Three motor wires, each 1.5 mm thick, lie side by side on top of a strut of a small aircraft. They need protection from grass and knocks, and must be reachable outdoors without tools.

- The strut is 8 mm wide and 6 mm thick. Measure from its top face and centre line.
- Four lugs stand on its sides, two a side, 55.8 mm apart along it. Each is 2.4 mm long, 0.65 mm proud, and has its underside 3.6 mm below the top face.
- The part must hold by these lugs alone, also lengthwise.
- Nothing may hang below the strut's underside.
- A propeller turns 18.5 mm above the strut.
- 3,000 a year, at a low cost for each.

Holding without tools means a snap fit. At 3,000 a year the part is injection moulded, in PA6, which is tough enough to spring over the lugs again and again.

The cover is a roof 53 mm long and 10.4 mm wide, with its ridge 4.4 mm above the strut. Inside it is 6 mm wide, enough for three wires in a row. Narrow ledges rest on the strut's top.

A leg at each corner reaches 5.6 mm down, short of the strut's underside. It ends in a toe that hooks 0.55 mm under a lug. A slope inside the toe's tip spreads the leg as the cover is pushed on. The legs stand between the lugs with 0.2 mm at each end, and this stops the cover from sliding.

The toes point lengthwise, past the ends of the roof. Nothing lies above them, so the mould opens straight up and down without slides. The roof's ends lean by 8°.

The part in CadQuery (millimetres):

```python
"""Rear wire cover."""

import math
import cadquery as cq

ARM_T = 6
DRAFT = 1
STRUT_W = 8
REAR_COVER = (24.5, 77.5)
COVER_LEAN = 8
COVER_OUTSIDE = [(-5.2, -1.3), (-5.2, 0.8), (-3.8, 2.7), (0, 4.4)]
COVER_INSIDE = [(-4.1, -1.3), (-4.1, 0), (-3, 0), (-3, 1.9), (0, 3.3)]
LUG_L = 2.4
LUG_H = 1.2
LEG_W, LEG_DEPTH, LEAD_IN = 3, 5.6, (0.6, 1.2)


def cover_ends(length):
    (_, skirt), (_, ridge) = COVER_OUTSIDE[0], COVER_OUTSIDE[-1]
    bottom = length / 2
    top = bottom - (ridge - skirt) * math.tan(math.radians(COVER_LEAN))
    return (
        cq.Workplane("XZ")
        .polyline([(-bottom, skirt), (bottom, skirt), (top, ridge), (-top, ridge)])
        .close()
        .extrude(STRUT_W, both=True)
    )


TOE_Z = -(ARM_T + LUG_H) / 2 - 0.05  # the toes' upper faces
length = REAR_COVER[1] - REAR_COVER[0]

(outer, skirt), inner, end = COVER_OUTSIDE[0], COVER_INSIDE[0][0], length / 2
lean = (LEG_DEPTH + skirt) * math.tan(math.radians(DRAFT))
leg = [(end - LEG_W, skirt), (end - LEG_W + lean, -LEG_DEPTH), (end + LUG_L, -LEG_DEPTH), (end + LUG_L, TOE_Z), (end, TOE_Z), (end, skirt)]
section = [(outer, skirt), (inner, skirt), (inner, LEAD_IN[1] - LEG_DEPTH), (inner - LEAD_IN[0], -LEG_DEPTH), (outer + lean, -LEG_DEPTH)]

legs = (
    cq.Workplane("YZ")
    .polyline(section)
    .close()
    .extrude(length, both=True)
    .intersect(cq.Workplane("XZ").polyline(leg).close().extrude(STRUT_W, both=True))
    .mirror("YZ", union=True)
)
cover = (
    cq.Workplane("YZ")
    .polyline([*COVER_OUTSIDE, *COVER_INSIDE[::-1]])
    .close()
    .extrude(end, both=True)
    .intersect(cover_ends(length))
    .union(legs)
    .mirror("XZ", union=True)
)

result = cover
```
